In each steering actuator of an underwater vehicle, a strain wave reducer turns a fin shaft by ±25°, and a coupling must pass torque between them with as little side load as possible. Heights count from the reducer's output flange, which is 40 mm across and has four M5 threads, 10 mm deep, on a radius of 13.5 mm. The shaft ends in a tongue 6.94 mm thick and 30 mm wide, whose tip is 4.5 mm above the flange; the shaft's collar begins at 10.5 mm. An encoder head with a 43 mm bore surrounds the space. Torque is 20 N m rated and 30 N m at peak, in oil at up to 300 bar. The yearly need is 32.

A tongue in an open slot is free to slide along it and endwise, so only friction passes side load that way. Across the slot it can shift only by its play; beyond that the reducer takes a share.

The disc is 42 mm across, 0.5 mm clear of the encoder head all round, and 10 mm thick, 0.5 mm short of the collar. The slot is 7 mm wide, which leaves 0.06 mm of play, and 6 mm deep, so the tongue's tip stays 0.5 mm off its floor. At 30 N m each half of the tongue presses with about 2,000 N on 15 x 5.5 mm, a mean of 24 MPa. Anodised 6061 bears that easily.

Four M5 screws take about 560 N each at peak torque. Their heads are sunk 5.5 mm, below the top face. The tight spot is the 1 mm of metal between each counterbore and the slot; it can't grow on this bolt circle with a tongue this thick.

It is turned from bar, then the slot and counterbores are milled.

CAD program (OpenSCAD, mm):

```openscad
// Fin coupling. Screwed to the gearbox's output flange; the fin shaft's tongue lies in its slot.
// z counts outward from the hull's axis, so the flange's face lies at z = 134.5.

$fn = 96;

GEAR_FOOT = 108;
GEAR_LONG = 26.5;
OUTPUT_BOLT_R = 13.5;
COUPLING_R = 21;
COUPLING_THICK = 10;
TONGUE = [7, 6];
CLEAR = 5.5;
COUNTERBORE = 10;
CHAMFER = 0.5;
eps = 0.01;

GEAR_TOP = GEAR_FOOT + GEAR_LONG;
OUTPUT_BOLTS = [for (k = [0:3]) 45 + 90 * k];
COUPLING_TOP = GEAR_TOP + COUPLING_THICK;

// A hole down from z = 0, open at the top.
module hole(d, depth) {
    translate([0, 0, -depth]) cylinder(d = d, h = depth + 1);
}

module counterbored(depth, sunk) {
    hole(CLEAR, depth + eps);
    hole(COUNTERBORE, sunk);
}

module coupling_slot() {
    translate([-1.5 * COUPLING_R, -TONGUE[0] / 2, -TONGUE[1]])
        cube([3 * COUPLING_R, TONGUE[0], TONGUE[1] + 1]);
}

module coupling() {
    difference() {
        rotate_extrude()
            polygon([
                [0, GEAR_TOP],
                [COUPLING_R - CHAMFER, GEAR_TOP],
                [COUPLING_R, GEAR_TOP + CHAMFER],
                [COUPLING_R, COUPLING_TOP - CHAMFER],
                [COUPLING_R - CHAMFER, COUPLING_TOP],
                [0, COUPLING_TOP]
            ]);
        translate([0, 0, COUPLING_TOP]) {
            coupling_slot();
            for (a = OUTPUT_BOLTS)
                translate([OUTPUT_BOLT_R * sin(a), OUTPUT_BOLT_R * cos(a), 0])
                    counterbored(COUPLING_THICK, 5.5);
        }
    }
}

coupling();
```
